- Carries the rotor of a 22 V brushed motor and drives the first gear wheel, 2,850 r/min, both ways.
- Datum: the front face of that wheel; positions run toward the motor.
- Wheel: 37 plastic teeth, module 0.6, 20°, no shift, from 0 to 5 mm, axis 14.41 mm away. Ratio 37:10.
- Front ball bearing, 8 mm bore: 13 to 19 mm, fitted from the gear end.
- Lamination pack, 9 mm bore: 25.5 to 45.5 mm.
- Commutator, 8 mm bore: 53 to 63.5 mm.
- Rear ball bearing, 6 mm bore: 64.5 to 70.5 mm; a fixed wall stands at 71.5 mm.
- Stall torque 0.14 N·m.
- 50,000 a year.

The ten-tooth pinion is too small to bore and press on: its root circle is 5 mm. So it is cut on the shaft itself. At 7.68 mm over the tips it still passes through the front bearing's 8 mm bore. The shift of +0.4 module keeps the teeth practically free of undercut.

The shaft is turned from 42CrMo4 and hobbed, the pinion is induction hardened and the bearing seats are ground. A 4.9 mm neck behind the teeth lets the hob run out. In a stall the tooth force of 50 N bends that neck with about 43 MPa, which is little for this steel.

From a 10.5 mm collar the diameters only fall toward the rear: 9 mm for the pack, 8 mm for the commutator, 6 mm for the bearing. Each part slides past the smaller seats and stops on a shoulder. The pack grips by its press fit, the commutator on a knurl. The collar also stops the front bearing from the other side.

The model, in CadQuery:

```python
"""Armature shaft. z runs toward the motor; the brief's datum, the front face of the wheel, lies at z = 14.5. The neck lets the hob run out."""

import math
import cadquery as cq


def polar(radius, angle):
    return radius * math.cos(math.radians(angle)), radius * math.sin(math.radians(angle))


def slope(angle):
    return math.tan(math.radians(angle))


MODULE_1 = 0.6
PINION_1 = 10
PRESSURE_ANGLE = 20
SHIFT = 0.4  # profile shift of the pinion, in modules; the plastic wheel has none
BACKLASH = 0.07  # taken off each steel tooth, in modules
LEAD_IN = 0.3
SHAFT_D = 8
JOURNAL_D = 6
PRESS = 0.02
SHAFT_CHAMFER = 0.5
BEARING_W = 6
FRONT_BEARING_Z = 27.5
REAR_BEARING_Z = 79
STACK_Z = 40
STACK_BORE = 9
PINION_Z, PINION_W, NECK_D, SHOULDER_D, CENTRE_HOLE_D = 14.2, 5.6, 4.9, 10.5, 2
COMMUTATOR_Z = 67.5
ARMATURE_END_Z, SEAT_OVER = 85.4, 0.005  # bearing seats are k5


def section(*points):
    """Half section (radius, z) of a round piece, to be revolved about z."""
    return cq.Workplane("XZ").polyline(points).close()


def tip_diameter(module, teeth, shift):
    return module * (teeth + 2 + 2 * shift)


def gear(module, teeth, shift, thinning=BACKLASH):
    """Outline of an involute spur gear with a tooth on +x."""
    pressure = math.radians(PRESSURE_ANGLE)
    base, tip = module * teeth / 2 * math.cos(pressure), tip_diameter(module, teeth, shift) / 2
    root, round_root = tip - 2.25 * module, 0.3 * module

    def half_tooth(radius):
        roll = math.acos(min(base / radius, 1))
        thick = (math.pi / 2 + 2 * shift * math.tan(pressure) - thinning) / teeth
        return math.degrees(thick + math.tan(pressure) - pressure - math.tan(roll) + roll)

    radii = [root + round_root + (tip - root - round_root) * k / 6 for k in range(7)]
    foot, spread = half_tooth(radii[0]), math.degrees(round_root / root)
    outline = cq.Workplane("XY").moveTo(*polar(root, -foot - spread))
    for k in range(teeth):
        middle = 360 * k / teeth
        rising, falling = ([polar(r, middle + side * half_tooth(r)) for r in radii] for side in (-1, 1))
        hollows = [polar(root + 0.3 * round_root, middle + side * (foot + 0.3 * spread)) for side in (-1, 1)]
        outline = (
            outline.threePointArc(hollows[0], rising[0])
            .spline(rising[1:], includeCurrent=True)
            .threePointArc(polar(tip, middle), falling[-1])
            .spline(falling[-2::-1], includeCurrent=True)
            .threePointArc(hollows[1], polar(root, middle + foot + spread))
            .threePointArc(polar(root, middle + 180 / teeth), polar(root, middle + 360 / teeth - foot - spread))
        )
    return outline.close()


front, stack, rear, neck = (SHAFT_D + SEAT_OVER) / 2, (STACK_BORE + PRESS) / 2, (JOURNAL_D + SEAT_OVER) / 2, NECK_D / 2
shoulder, centre, hub = FRONT_BEARING_Z + BEARING_W, CENTRE_HOLE_D / 2, (SHAFT_D + PRESS) / 2
shaft = section(
    (0, PINION_Z), (neck, PINION_Z), (neck, FRONT_BEARING_Z - SHAFT_CHAMFER), (front - SHAFT_CHAMFER, FRONT_BEARING_Z - SHAFT_CHAMFER), (front, FRONT_BEARING_Z),
    (front, shoulder), (SHOULDER_D / 2, shoulder), (SHOULDER_D / 2, STACK_Z), (stack, STACK_Z), (stack, COMMUTATOR_Z - LEAD_IN), (stack - LEAD_IN, COMMUTATOR_Z),
    (hub, COMMUTATOR_Z), (hub, REAR_BEARING_Z - LEAD_IN), (hub - LEAD_IN, REAR_BEARING_Z), (rear, REAR_BEARING_Z),
    (rear, ARMATURE_END_Z - LEAD_IN), (rear - LEAD_IN, ARMATURE_END_Z), (centre, ARMATURE_END_Z), (0, ARMATURE_END_Z - centre / slope(30)),
).revolve(360, (0, 0, 0), (0, 1, 0))
pinion = gear(MODULE_1, PINION_1, SHIFT).extrude(PINION_W).translate((0, 0, PINION_Z))

result = shaft.union(pinion)
```
